- Shields a gearmotor and its leads under a robot from knocks, dust and fingers.
- Datum: the gearhead's face and the wheel shaft, 62.5 mm above the floor.
- The chassis's flat underside, 31.5 mm above the shaft, closes the top. It has M3 nuts 37 mm behind the face, 34 mm each side of the shaft.
- The motor's bracket closes the front: 3 mm thick, 50 mm wide, reaching 15 mm below the shaft with 18 mm lower corners.
- The motor's axis is 7 mm above the shaft. It is 37 mm across and 55 mm long; some have an encoder and are 69 mm long.
- Its leads go up through a grommet in the chassis, 18 mm across, 81 mm behind the face.
- Keep 40 mm of ground clearance.
- Nothing hangs on it. 120 a year.

One cover has to suit both motors, and the grommet rather than the motor sets its length. The grommet's far edge is 90 mm behind the gearhead's face, so the inside ends at 91. With its end wall, and reaching forward to the bracket's front, the cover is 96 mm long. The leads have 22 mm to turn upwards behind the longer motor.

It is a trough, open at the top and at the wheel end, because chassis and bracket close those sides. It follows the bracket's outline with 0.5 mm of play and has 2 mm walls, so its lowest point is 45 mm above the floor.

Two ears, 3 mm thick, lie flat under the chassis. Their 3.8 mm holes allow for scatter in the print.

It carries only itself, so nylon is enough. It is printed from black powder and left unpainted, since scuffs then don't show.

The model, in FreeCAD:

```python
"""Motor cover. The black pod that shields a gearmotor and its leads; the bracket closes its outer end.
The origin is on the wheel shaft, in the gearhead's face; y runs up and z toward the wheel.
Names in _Z are heights above the floor, and names in _Y are distances from the robot's middle."""

import math

import FreeCAD as App
import Part
from FreeCAD import Vector

THIN = 2
TYRE_D = 125
AXLE_Z = TYRE_D / 2
MOTOR_Y = 137
BRACKET_W = 50
BRACKET_T = 3
BRACKET_DROP = 15
BRACKET_R = 18
POD_L, POD_GAP, POD_EAR_X, POD_EAR_Y, POD_EAR_T = 96, 0.5, 34, 100, 3  # length and ears
CHASSIS_Z = 94
M3_WIDE = 3.8
BRACKET_TOP = CHASSIS_Z - AXLE_Z


def bracket_outline(margin, top):
    """The bracket seen along the axle, with a margin round it."""
    x = BRACKET_W / 2 + margin
    y = -BRACKET_DROP - margin
    r = BRACKET_R + margin
    k = r * (1 - math.sqrt(0.5))
    a, b, c = Vector(-x, top, 0), Vector(-x, y + r, 0), Vector(-x + r, y, 0)
    d, e, f = Vector(x - r, y, 0), Vector(x, y + r, 0), Vector(x, top, 0)
    outline = [
        Part.LineSegment(a, b),
        Part.Arc(b, Vector(-x + k, y + k, 0), c),
        Part.LineSegment(c, d),
        Part.Arc(d, Vector(x - k, y + k, 0), e),
        Part.LineSegment(e, f),
        Part.LineSegment(f, a),
    ]
    return Part.Face(Part.Wire([g.toShape() for g in outline]))


pod = bracket_outline(POD_GAP + THIN, BRACKET_TOP).extrude(Vector(0, 0, POD_L))
pod.translate(Vector(0, 0, BRACKET_T - POD_L))
pod = pod.makeFillet(THIN, [e for e in pod.Edges
                            if e.CenterOfMass.z < BRACKET_T - POD_L + 0.01
                            and e.CenterOfMass.y < BRACKET_TOP - 1])
cavity = bracket_outline(POD_GAP, BRACKET_TOP).extrude(Vector(0, 0, POD_L - THIN))
cavity.translate(Vector(0, 0, BRACKET_T - POD_L + THIN))
pod = pod.cut(cavity)

# ears
ear_w = 2 * POD_EAR_X + 11
gap_w = BRACKET_W + 2 * POD_GAP
ear_y = BRACKET_TOP - POD_EAR_T
ear_z = POD_EAR_Y - MOTOR_Y
ears = Part.makeBox(ear_w, POD_EAR_T, 18, Vector(-ear_w / 2, ear_y, ear_z - 9))
ears = ears.makeFillet(5, [e for e in ears.Edges if abs(e.Length - POD_EAR_T) < 0.01])
ears = ears.cut(Part.makeBox(gap_w, POD_EAR_T + 2, 20, Vector(-gap_w / 2, ear_y - 1, ear_z - 10)))
for x in (-POD_EAR_X, POD_EAR_X):
    ears = ears.cut(Part.makeCylinder(M3_WIDE / 2, POD_EAR_T + 2, Vector(x, ear_y - 1, ear_z), Vector(0, 1, 0)))

result = pod.fuse(ears).removeSplitter()
Part.show(result)
```
